This is the floor of a 16 kg benchtop spectrophotometer; it carries the other units. Positions are x/y in mm from its middle, y rearward.
- Feet: M4 screws from below at ±230/±170.
- Shell: 562 x 442 inside, corner radius 31. Four lugs, inner faces upright within 0.5° at x ±274, y ±125, with M4 screws 11 below the floor; their 30 mm shoulders rest on it.
- M3 screws from above: optical bench 22/-185, 225/-110, 155/50, 30/95, -15/-25; sample tray -148/-206, -148/69; rear panel -70/194.5, 20/194.5, 120/194.5; detector shield -261/-78, -261/22; ballast 225±30/44±38.
- M3 from below: mains supply -150±52.5/124±38.5.
- M3 spacers: main board 130±66/162±36, power board 220±36/160±31.
- M4 earth stud: -25/135.
- Passages: 8 mm drain -148/-150; 28 mm bearing housing 85/-100; 20 mm cable bushes 35/-140, 205/-181, -235/-28, -45/92, 195/105, 240/105.
- Cooling air enters from below, outside the base's edge at x ±267.
- 1,000 a year.

The other units take their places from this one piece, so the job is a stiff plate with many holes in the right spots. Laser-cut steel DC01 gives the outline and the larger openings in one cut, without a tool, which suits 1,000 a year.

The sheet is 3 mm thick. Taken as a beam over the 460 mm between the feet, with 157 N spread along it, it sags about 5 x 157 x 460³ / (384 x 210,000 x 992) = 1.0 mm. At 2 mm it would sag 3.2 mm.

Four 16 mm wide tabs are bent down at the sides to meet the shell's lugs, and lean the same 0.5° so that they lie flat. M4 has four turns of thread in 3 mm. The notch round each tab is 22 mm wide, so the 30 mm shoulders still stand on the plate at both sides.

Fourteen slots of 26 x 6 mm at x ±273 let air in outside the base. The 32 mm hole clears the bearing housing by 2 mm all round, so the bench alone locates it. Black paint protects the steel. It would also insulate the earth, so a 12 mm circle round the earth stud, on top, and all threads are masked and stay bare. The earth terminal's 8 mm ring then beds on bare steel, with 2 mm to spare all round.

CAD program (build123d, mm):

```python
"""Chassis."""

from math import radians, tan
from build123d import *

UP = (Align.CENTER, Align.CENTER, Align.MIN)
CUT = Mode.SUBTRACT


def corners(length, width, x=0, y=0):
    return [(x + i * length / 2, y + j * width / 2) for i in (-1, 1) for j in (-1, 1)]


CLINCH_D = 5.4
WIDTH, DEPTH, RIM_R, RIM_Z = 570, 450, 34, 50
BAY_X = -148
LUG_X = 274
LUG_Y = 125
LUG_W = 16
LUG_DRAFT = 0.5
LUG_TIP_Z = 31
LUG_SCREW_Z = 39
FEET = corners(460, 340)
CHASSIS_T, CHASSIS_INSET = 3, 4.5
DECK = RIM_Z + CHASSIS_T
GROMMET_HOLE = 20
GROMMETS = {"filter": (35, -140), "drive": (205, -181), "signal": (-235, -28), "supply": (-45, 92), "link": (195, 105), "screen": (240, 105)}
EARTH = (-25, 135)  # mask a 12 mm circle round it, on top, and all threads from the paint
BEAMS = (-66, 10)
BEAM_MID = sum(BEAMS) / 2
CHAMBER_FRONT = -198
CHAMBER_BACK = 61
CHAMBER_SCREWS = [(0, CHAMBER_FRONT - 8), (0, CHAMBER_BACK + 8)]
DRAIN_Y = -150
DRAIN_D = 8
BENCH_BOLTS = [(22, -185), (225, -110), (155, 50), (30, 95), (-15, -25)]
GRATING = Vector(85, -100)
HOUSING_D = 28
SHIELD_X = -253
SHIELD_SCREWS = [(-8, -50), (-8, 50)]
PANEL_X = 25
PANEL_SCREWS = [(-95, -26), (-5, -26), (95, -26)]
STANDOFF_D = 4.2
STANDOFF_H = 10
BOARD_EDGE = 4
MAIN_BOARD = (140, 80)
POWER_BOARD = (80, 70)
MAIN_AT = (130, 162)
POWER_AT = (220, 160)
SUPPLY_AT, SUPPLY_HOLES = (-150, 124), (105, 77)
BALLAST_AT, BALLAST_HOLES = (225, 44), (60, 76)
PANEL = Pos(PANEL_X, DEPTH / 2 - CHASSIS_INSET, DECK)
SHIELD = Pos(SHIELD_X, BEAM_MID, DECK)
MAIN = Pos(*MAIN_AT, DECK - STANDOFF_H) * Rot(0, 180, 0)
POWER = Pos(*POWER_AT, RIM_Z + STANDOFF_H)
LUGS = [Rot(Z=a) * Pos(LUG_X, s * LUG_Y, LUG_TIP_Z) for a in (0, 180) for s in (-1, 1)]  # the inner edge of each tip
LUG_SCREWS = [p * Pos(Z=LUG_SCREW_Z - LUG_TIP_Z) * Rot(0, 90, 0) for p in LUGS]


def spots(place, points, z=0):
    """A hole pattern, carried to where its piece stands."""
    return [place * Pos(Vector(p)) * Pos(Z=z) for p in points]


def plan(places):
    return [(p.position.X, p.position.Y) for p in places]


def board_holes(size):
    return corners(size[0] - 2 * BOARD_EDGE, size[1] - 2 * BOARD_EDGE)


CHASSIS_TAPS = plan(spots(PANEL, PANEL_SCREWS) + spots(SHIELD, SHIELD_SCREWS) + spots(Pos(X=BAY_X), CHAMBER_SCREWS)) + corners(*BALLAST_HOLES, *BALLAST_AT) + BENCH_BOLTS
CHASSIS_SEATS = {
    STANDOFF_D: plan(spots(MAIN, board_holes(MAIN_BOARD)) + spots(POWER, board_holes(POWER_BOARD))),
    CLINCH_D: FEET, 4: [EARTH],
}


def bent(plane, points, t, width, r=None):
    """A strip of sheet along its middle line, with an inside radius of one thickness."""
    with BuildPart() as strip:
        with BuildSketch(plane):
            with BuildLine():
                FilletPolyline(*points, radius=(r or t) + t / 2)
            trace(line_width=t)
        extrude(amount=width / 2, both=True)
    return strip.part


with BuildPart() as chassis:
    with BuildSketch():
        RectangleRounded(WIDTH - 2 * CHASSIS_INSET, DEPTH - 2 * CHASSIS_INSET, RIM_R - CHASSIS_INSET)
        holes = [(DRAIN_D + 6, [(BAY_X, DRAIN_Y)]), (GROMMET_HOLE, GROMMETS.values()), (HOUSING_D + 4, [GRATING]), (3.6, corners(*SUPPLY_HOLES, *SUPPLY_AT))]
        for d, points in (*holes, (3, CHASSIS_TAPS), *CHASSIS_SEATS.items()):
            with Locations(*points):
                Circle(d / 2, mode=CUT)
        with GridLocations(546, 32, 2, 7):  # air comes in under the shell's overhang
            SlotOverall(26, 6, rotation=90, mode=CUT)
    extrude(amount=CHASSIS_T)
    rise = RIM_Z + CHASSIS_T / 2 - LUG_TIP_Z
    tab = bent(Plane.XZ, [(-10, rise), (-CHASSIS_T / 2 - rise * tan(radians(LUG_DRAFT)), rise), (-CHASSIS_T / 2, 0)], CHASSIS_T, LUG_W)
    with Locations((0, 0, -RIM_Z)):
        with Locations(*LUGS):  # tabs for the shell's screws, which go in from the sides under its overhang
            Box(16, LUG_W + 2 * CHASSIS_T, 2 * rise, align=UP, mode=CUT)
            add(tab)
        with Locations(*LUG_SCREWS):
            Cylinder(2, 3 * CHASSIS_T, mode=CUT)

result = chassis.part
```
